Link between the hip roll drive and the hip yaw drive of a 39 kg walking robot. Datum: centre of the roll drive; x down, z forward along the roll axis.

- Roll drive: output flange at z = 32.5, with a 22 mm pilot, six M5 threads and two 5 mm dowels on a 38 mm circle. Its barrel, 52 mm in radius, turns behind that face.
- Yaw drive: 86 mm across, axis on x, back face at x = 71. It has a 20 mm spigot with a collar at its foot (22.4 mm across, 1 mm high), a 4 mm dowel, and six M4 threads on a 79 mm circle, none straight ahead or behind.
- A separate rear cheek carries the roll drive's idler bearing. Its inner face is at z = -33.5, and it must be interchangeable.
- Two soft cover screws, M3, at x = 32, y = ±16.
- Peak torque 120 N m about roll, 120 N m about the sideways pitch axis, and 120 N m about yaw.
- Indoors; 1,000 a year.

One front cheek and a base form an L. The rear stays open, so the roll drive can enter before the separate cheek closes it.

The cheek is 9 mm thick and narrows to 46 mm at the base, where the disc's round thins its edges to 3.8 mm. That end has a section modulus of 2,300 mm³ in the cheek's plane and 450 mm³ across it. Roll torque bends it in its plane: 120,000 / 2,300 = 52 MPa. Pitch torque is worse. If the rear cheek took none of it, the 43.6 mm left beside the cover screws' holes would see 120,000 / (43.6 × 9² / 6) = 204 MPa, and the thinned end 120,000 / 450 = 267 MPa. Yaw torque twists that end, whose torsion constant is near 7,700 mm⁴: 120,000 × 9 / 7,700 = 140 MPa in shear, again with no help from the rear cheek. 6061-T6 yields near 275 MPa, which leaves almost nothing for landings, so I use 7075-T6, which yields near 500 MPa.

The base is a 9 mm disc as wide as the yaw drive, with a rear flat for the other cheek. Its inner face, at x = 62, clears the barrel by 10 mm.

Two 5 mm dowels, 40 mm apart and held to 0.02 mm, locate the rear cheek; two M4 screws hold it down. Wells in the front cheek sink the M5 heads onto 4 mm of metal. Milling from a block gives these seats without a casting tool.

The part in CadQuery (millimetres):

```python
"""Hip fork."""

import math
import cadquery as cq

HIP_YAW = 136
PITCH = {2: 0.4, 2.5: 0.45, 3: 0.5, 4: 0.7, 5: 0.8}
CLEARANCE = {2: 2.2, 2.5: 2.9, 3: 3.4, 4: 4.5, 5: 5.5}
COUNTERBORE = {2.5: 5.2, 3: 6.2, 4: 8.2, 5: 9.2}
LEAD_IN = 0.4
SLIP = 0.03
SHIELD_PILOT, SHIELD_FLANGE, BOARD_T, PARTS_ROOM, COVER_FLOOR = 1, 1.5, 1.6, 3.9, 1.5
REAR_DOWEL_ANGLE = 112
FLANGE_ANGLES = (30, 90, 150, 210, 270, 330)
REAR_ANGLES = (45, 90, 135, 225, 270, 315)

# The large drive, which the fork holds both by its flange and by its back
d, case_r, case_m = 86, 39.5, 4
flange_r, flange_m = 19, 5
grip = 4  # of a link under the flange screws
pilot, dowel, dowel_angles = 22, 5, (120, 300)
gear_end = 26
bearing_bore, bearing_width = 20, 7
motor_stack, motor_overhang = 18, 5

stack_start = gear_end + 0.5 + motor_overhang
stack_end = stack_start + motor_stack
case_end = stack_end + motor_overhang + 1 + SHIELD_PILOT
board_at = case_end + SHIELD_FLANGE
length = board_at + BOARD_T + PARTS_ROOM + COVER_FLOOR
thread = case_m + 5.5

# The fork
drop = HIP_YAW - length
base_t, hub, fork_half = 9, 27, 23
idler_pitch, dowel_pitch = 24, 40
IDLER_GAP, IDLER_DOWEL = 1, (5, 16)  # at the hip two dowels take the idler's side load and its moment, 1.4 kN each at peak torque; the screws only hold the cheek down
HIP_COVER_SPOTS = [(32, 16), (32, -16)]


def polar(r, angle, centre=(0, 0)):
    a = math.radians(angle)
    return centre[0] + r * math.cos(a), centre[1] + r * math.sin(a)


def circle_of(r, angles):
    return [polar(r, a) for a in angles]


cheek_t = bearing_width + 2
half, root, r = length / 2, drop - base_t, d / 2
top = half + cheek_t
bottom = -half - IDLER_GAP

# The flange cheek: a round hub whose sides run into the base through hollows
hollow = 4.2
hx, hy = root - hollow, fork_half + hollow
lean = math.degrees(math.atan2(hy, hx) + math.acos((hub + hollow) / math.hypot(hx, hy)))
cheek = (
    cq.Workplane("XY", origin=(0, 0, half))
    .moveTo(*polar(hub, -lean))
    .lineTo(*polar(-hollow, -lean, (hx, -hy)))
    .threePointArc(polar(hollow, (180 - lean) / 2, (hx, -hy)), (root, -hy))
    .lineTo(root, hy)
    .threePointArc(polar(hollow, (lean - 180) / 2, (hx, hy)), polar(-hollow, lean, (hx, hy)))
    .lineTo(*polar(hub, lean))
    .threePointArc((-hub, 0), polar(hub, -lean))
    .close()
    .extrude(cheek_t)
)

# The base, trimmed with the end of the cheek to the round of the axial drive
base = cq.Workplane("XY", origin=(root, 0, bottom)).box(
    base_t, 2 * r + 2, r + 1 - bottom, centered=(False, True, False)
)
surround = cq.Workplane("YZ", origin=(root - 5, 0, 0)).rect(4 * r, 4 * r).circle(r).extrude(base_t + 5)
piece = cheek.union(base).cut(surround)

# Pilot bore, screw holes and dowel holes for the cross drive's flange
piece = (
    piece.copyWorkplane(cq.Workplane(cq.Plane((0, 0, half), (1, 0, 0), (0, 0, -1))))
    .pushPoints([(0, 0)])
    .cskHole(pilot, pilot + 2 * LEAD_IN, 90)
)
piece = (
    piece.copyWorkplane(cq.Workplane("XY", origin=(0, 0, top)))
    .pushPoints(circle_of(flange_r, FLANGE_ANGLES))
    .cboreHole(CLEARANCE[flange_m], COUNTERBORE[flange_m], cheek_t - grip)
    .pushPoints(circle_of(flange_r, dowel_angles))
    .hole(dowel)
    .pushPoints(HIP_COVER_SPOTS)
    .hole(3)
)

# Dowel hole, screw holes and pilot bore that hold the axial drive by its back; its angles start at +z
recess = IDLER_GAP + 0.2
bore = bearing_bore + SLIP
piece = (
    piece.copyWorkplane(cq.Workplane("YZ", origin=(drop, 0, 0)))
    .pushPoints([polar(case_r, REAR_DOWEL_ANGLE + 90)])
    .cskHole(case_m, case_m + 2 * LEAD_IN, 90)
    .pushPoints(circle_of(case_r, [a + 90 for a in REAR_ANGLES]))
    .hole(CLEARANCE[case_m])
    .pushPoints([(0, 0)])
    .hole(bearing_bore + 4, recess)
)
piece = (
    piece.copyWorkplane(cq.Workplane("YZ", origin=(drop - recess, 0, 0)))
    .pushPoints([(0, 0)])
    .cskHole(bore, bore + 2 * LEAD_IN, 90)
)

# Blind threads, with the tap drill's run-on below them, and dowel holes for the idler's cheek
screws = [(0, s * idler_pitch / 2) for s in (1, -1)]
dowels = [(0, s * dowel_pitch / 2) for s in (1, -1)]
piece = (
    piece.copyWorkplane(cq.Workplane(cq.Plane((drop - base_t / 2, 0, bottom), (1, 0, 0), (0, 0, -1))))
    .pushPoints(screws)
    .hole(case_m, thread)
    .pushPoints(screws)
    .hole(case_m - PITCH[case_m], thread + 2 * PITCH[case_m])
    .pushPoints(dowels)
    .cskHole(IDLER_DOWEL[0], IDLER_DOWEL[0] + 2 * LEAD_IN, 90, IDLER_DOWEL[1] / 2)
    .pushPoints(dowels)
    .hole(IDLER_DOWEL[0] - 0.2, IDLER_DOWEL[1] / 2 + 0.6)
)

result = piece
```
